A fingertip of a powered prosthetic finger is pulled shut by a cord loop. This part joins the loop's two ends to an adjusting screw inside the fingertip.

Measured from the screw's axis:

- The screw is M1.6 and pulls along its axis. It must move the part 1.2 mm either way.
- The two cord ends are 0.7 mm thick. They arrive 3 mm to each side of the screw, and end in knots. They slant in from the pocket's closed side, at 24° to the screw in mid-travel and at 20° to 30° over the whole travel.
- The pocket is 9.4 mm wide and 6.2 mm long along the screw, including travel and about 1.8 mm for the knots. It is closed 1.7 mm from the axis on one side and open on the other.
- The two cords together pull 65 N at motor stall, many times a day.
- The cord must not chafe.
- Sweat may reach it. We need 450 a year.

Travel and knots take 4.2 mm of the 6.2 mm pocket, so the part can be 2 mm thick. I use 304 stainless sheet, laser cut to 9 × 3.2 mm, then drilled and tapped in a jig, since the holes are too small and too important to leave as cut.

The M1.6 thread goes straight into the part, with nearly six turns in 2 mm. Each cord passes a 1 mm eye and is knotted behind it. The part then bends like a small beam: 32.5 N × 3 mm = 98 N mm. Beside the thread 1.6 mm of width is left, so 1.6 × 2² / 6 = 1.07 mm³ and the stress is 91 MPa. In 1 mm sheet it would be about 366 MPa, above the steel's yield. These sums take the pull as straight along the screw. The cords' slant lowers the bending by 9%, and presses the part against the pocket's closed side with 65 N × sin 24° = 26 N.

Tumbling takes off the burrs at the eyes, which would cut the cord, but that is not enough where the cords enter. A plain eye 1 mm wide and 2 mm deep lets a 0.7 mm cord lean only about 8°, so at 24° each cord bends over the rim under 32.5 N. A square rim there would chafe the cord. So the eyes' rims on that face are rounded to a 0.5 mm radius with a form cutter, ahead of the tumbling; 0.5 mm of flat is left to the part's ends. The part must go in with its rounded rims toward the incoming cords. The closed side of the pocket keeps the part from turning with the screw.

The model, in OpenSCAD:

```openscad
// Tendon yoke. The tendon's ends are knotted behind its two eyes; a turn of the screw moves the fingertip 4 degrees.

$fn = 96;

TENDON_Y = 3;
YOKE_SIZE = [3.2, 9, 2];
YOKE_EYE = 1;
EYE_ROUND = 0.5;  // the cords bend over the eyes' rims where they enter
TENSION_D = 1.6;
CORNER_R = 1;
eps = 0.01;

high = YOKE_SIZE[0];
width = YOKE_SIZE[1];
thick = YOKE_SIZE[2];

// An eye along Z, its lower rim rounded.
module eye() {
    r = YOKE_EYE / 2;
    rim = r + EYE_ROUND;
    rotate_extrude()
        polygon(concat(
            [[0, -eps], [rim, -eps]],
            [for (i = [0:24]) let (a = i * 90 / 24)
                [rim - EYE_ROUND * sin(a), EYE_ROUND * (1 - cos(a))]],
            [[r, thick + eps], [0, thick + eps]]
        ));
}

module yoke() {
    difference() {
        linear_extrude(thick)
            offset(r = CORNER_R)
                square([high - 2 * CORNER_R, width - 2 * CORNER_R], center = true);

        translate([0, 0, -eps])
            cylinder(d = TENSION_D, h = thick + 2 * eps);

        for (y = [-TENDON_Y, TENDON_Y])
            translate([0, y, 0])
                eye();
    }
}

yoke();
```
